At two joints of a robot arm, cables pass from a fixed plate into a hub that turns. A rubber lip seal in the hub keeps water out, and this part is what the lip runs on. Datum: the plate's face, z = 0, on the joint's axis; the hub lies toward −z.

- Plate: aluminium, 6.35 mm, with six 4.5 mm holes on a 110 mm circle and a 50 mm cable hole in the middle. Liquid gasket seals the joint between plate and ring.
- Hub face at z −3 mm. Seal for a 120 mm shaft, 8 mm wide, from there to z −11; behind it the hub's mouth is 124 mm.
- The cables need a slack loop inside, so the middle should stay as open as possible.
- Up to 44 rpm, to and fro over about 280°.
- Splashed with water and cleaning agents.
- 1,000 a year, two per arm.

A lip seal wants a hard, smooth, round track that doesn't rust, and an aluminium plate gives none of that. So the track is a separate steel ring: C45 tube, which wastes little metal, turned, ground on the outside and nickel plated. At 44 rpm the lip slides at only 0.28 m/s.

The ring is 120 mm outside and 16 mm long: the gap, the seal's width, and 5 mm of taper that lead it into the lip. A 1 mm chamfer at the free end would be too small for that: it would start at 118 mm, where a seal for a 120 mm shaft wants 114.5 mm or less, so the edge could cut the lip or fold it over. The taper comes down to 114.5 mm, at 29° to the axis, and its corners are rounded to 1 mm. It lies behind the seal, at least 2 mm clear of the hub's mouth all round.

The bore is 100 mm. The 10 mm wall that remains has room for six M4 threads, with 3 mm of steel on each side. They are blind, 7.5 mm deep, and leave the free end whole.

There is no spigot. The plate's holes let the ring shift by 0.25 mm, so the seal itself centres it before the screws are tightened.

The part in build123d (millimetres):

```python
"""Hub ring."""

import math
from collections import namedtuple
from build123d import *

X, Y, Z = Vector(1, 0, 0), Vector(0, 1, 0), Vector(0, 0, 1)
LEAD = 0.8  # lead-in of bores and spigots
EDGE = 0.4  # chamfer on the cut edges that a hand meets
PITCH = {3: 0.5, 4: 0.7, 5: 0.8, 6: 1, 8: 1.25, 10: 1.5, 12: 1.75, 16: 2, 20: 2.5}
HUB_SEAL = (120, 140, 8)
YOKE_GAP = 3
HUB_RING_BORE, HUB_RING_CIRCLE = 100, 110  # the ring on a yoke plate that the hub's seal runs on
Seat = namedtuple("Seat", "at way d height inner lead back", defaults=(0, 0, False))
Pocket = namedtuple("Pocket", "plane length width r height")
Rim = namedtuple("Rim", "plane outline inside", defaults=(False,))
Holes = namedtuple("Holes", "spots way d depth kind drilled pitch sink", defaults=("drill", 0, 0, None))


def facing(at, way):
    """The plane at a point that looks along way."""
    way = Vector(way).normalized()
    across = Y if abs(way.X) > 0.5 else X
    return Plane(at, x_dir=across - way * across.dot(way), z_dir=way)


def polar(r, angle, axis=Z):
    """A point at radius r about an axis; the angle counts from x (from y, about x) and rises toward z (toward y, about z)."""
    u, v = (X, Y) if abs(axis.Z) else (X, Z) if abs(axis.Y) else (Y, Z)
    return u * (r * math.cos(math.radians(angle))) + v * (r * math.sin(math.radians(angle)))


def circle(at, axis, d, angles):
    """Points on a bolt circle: at the given angles, or a count of them half a step off the axes."""
    angles = [(k + 0.5) * 360 / angles for k in range(angles)] if isinstance(angles, int) else angles
    return [Vector(at) + polar(d / 2, a, axis) for a in angles]


def on(plane, spots, z=0):
    return [plane.from_local_coords((*spot, z)) for spot in spots]


def blind(spots, way, m, depth):
    """Tapped holes with the shortest run-out, where a sealed wall is thin."""
    return Holes(spots, way, m, depth, "tap", round(depth + 1.6 * PITCH[m], 1), PITCH[m])


def beside_rim(rim, off, z=0):
    """A line that keeps "off" from a rim, on the side away from the metal, at height z over its face."""
    return rim.plane * rim.outline.outer_wire().offset_2d(-off if rim.inside else off, Kind.INTERSECTION).moved(Pos(0, 0, z))


def turned(profile, at=(0, 0, 0), way=Z):
    """A solid of revolution from a closed profile of (diameter, height)."""
    plane = facing(at, way)
    outline = Wire.make_polygon([plane.from_local_coords((d / 2, 0, z)) for d, z in profile])
    return Solid.revolve(Face(outline), 360, Axis(plane.origin, plane.z_dir))


def slab(plane, length, width, r, height, taper=0):
    """A rounded rectangle, raised from a plane."""
    with BuildPart() as part:
        with BuildSketch(plane):
            SlotOverall(length, width) if 2 * r >= width else RectangleRounded(length, width, r)
        extrude(amount=height, taper=taper)
    return part.part


def core_d(holes):
    """The drill that goes before a tap or reamer."""
    return round(holes.d - (holes.pitch - 0.001 if holes.kind == "tap" else 0.2), 1)


def cutters(feature):
    """The solids that one feature takes away."""
    if isinstance(feature, Pocket):
        return [slab(*feature)]
    if isinstance(feature, Rim):
        cone = Solid.make_loft([beside_rim(feature, EDGE, -2 * EDGE), beside_rim(feature, -2 * EDGE, EDGE)], ruled=True)
        return [cone if feature.inside else Solid.extrude(Face(beside_rim(feature, 2 * EDGE, -2 * EDGE)), feature.plane.z_dir * 3 * EDGE) - cone]
    if isinstance(feature, Seat):
        d, h, lead = feature.d, feature.height, feature.lead
        mouth = [(d, lead - LEAD), (d + 2 * LEAD, lead), (d + 2 * LEAD, h)] if lead else [(d, h)]
        return [turned([(feature.inner, 0), (d, 0), *dict.fromkeys(mouth), (feature.inner, h)], feature.at, feature.way)]
    d, depth = feature.d, feature.depth
    core = core_d(feature)
    foot = [(0, -feature.drilled), (core, -feature.drilled), (core, -depth)] if feature.drilled else [(0, -depth)]
    top = [(d, 0), (feature.sink[0], 0), feature.sink, (0, feature.sink[1])] if feature.sink else [(d, 1), (0, 1)]
    return [turned([*foot, (d, -depth), *top], spot, feature.way) for spot in feature.spots]


def cut(*solids):
    add(list(solids), mode=Mode.SUBTRACT)


def machine(features):
    """Cuts seats, pockets, rims and holes into the part that is being built."""
    for feature in features:
        cut(*cutters(feature))


def flat(points):
    return [(p.X, p.Y) for p in points]


HUB_RING_SCREWS = flat(circle((0, 0, 0), Z, HUB_RING_CIRCLE, range(30, 360, 60)))
Round = namedtuple("Round", "outside bore holes", defaults=((), ()))


def steps(*lands, lead=0.5):
    """An outside of lands (diameter, from, to), both ends chamfered."""
    points = [point for d, low, high in lands for point in ((d, low), (d, high))]
    (d0, z0), (d1, z1) = points[0], points[-1]
    return [(d0 - 2 * lead, z0), (d0, z0 + lead), *points[1:-1], (d1, z1 - lead), (d1 - 2 * lead, z1)]


def bores(*lands, lead=0.5):
    """A bore of lands (diameter, from, to), both mouths chamfered."""
    points = [point for d, low, high in lands for point in ((d, low), (d, high))]
    (d0, z0), (d1, z1) = points[0], points[-1]
    return [(d0 + 2 * lead, z0), (d0, z0 + lead), *points[1:-1], (d1, z1 - lead), (d1 + 2 * lead, z1)]


HUB_RING_TIP, HUB_RING_ROUND = (114.5, 5), 1  # the taper that leads the ring into the lip: its end diameter and length; the radius of its corners
HUB_RING_TRACK = YOKE_GAP + HUB_SEAL[2]  # the taper starts behind the seal
HUB_RING_H = HUB_RING_TRACK + HUB_RING_TIP[1]
HUB_RING = Round([(HUB_RING_TIP[0], -HUB_RING_H), (HUB_SEAL[0], -HUB_RING_TRACK), *steps((HUB_SEAL[0], -HUB_RING_TRACK, 0), lead=1)[2:]],
                 bores((HUB_RING_BORE, -HUB_RING_H, 0), lead=1), [blind(on(Plane.XY, HUB_RING_SCREWS), Z, 4, 7.5)])
shape = HUB_RING

with BuildPart() as part:
    with BuildSketch(Plane.XZ) as outline:
        inside = shape.bore or [(0, shape.outside[0][1]), (0, shape.outside[-1][1])]
        Polygon(*[(d / 2, z) for d, z in (*shape.outside, *reversed(inside))], align=None)
        fillet([v for v in outline.vertices() if any(math.dist((v.X, v.Y), (d / 2, z)) < 0.01 for d, z in shape.outside[:2])], HUB_RING_ROUND)  # both ends of the taper
    revolve(axis=Axis.Z)
    machine(shape.holes)

result = part.part
```
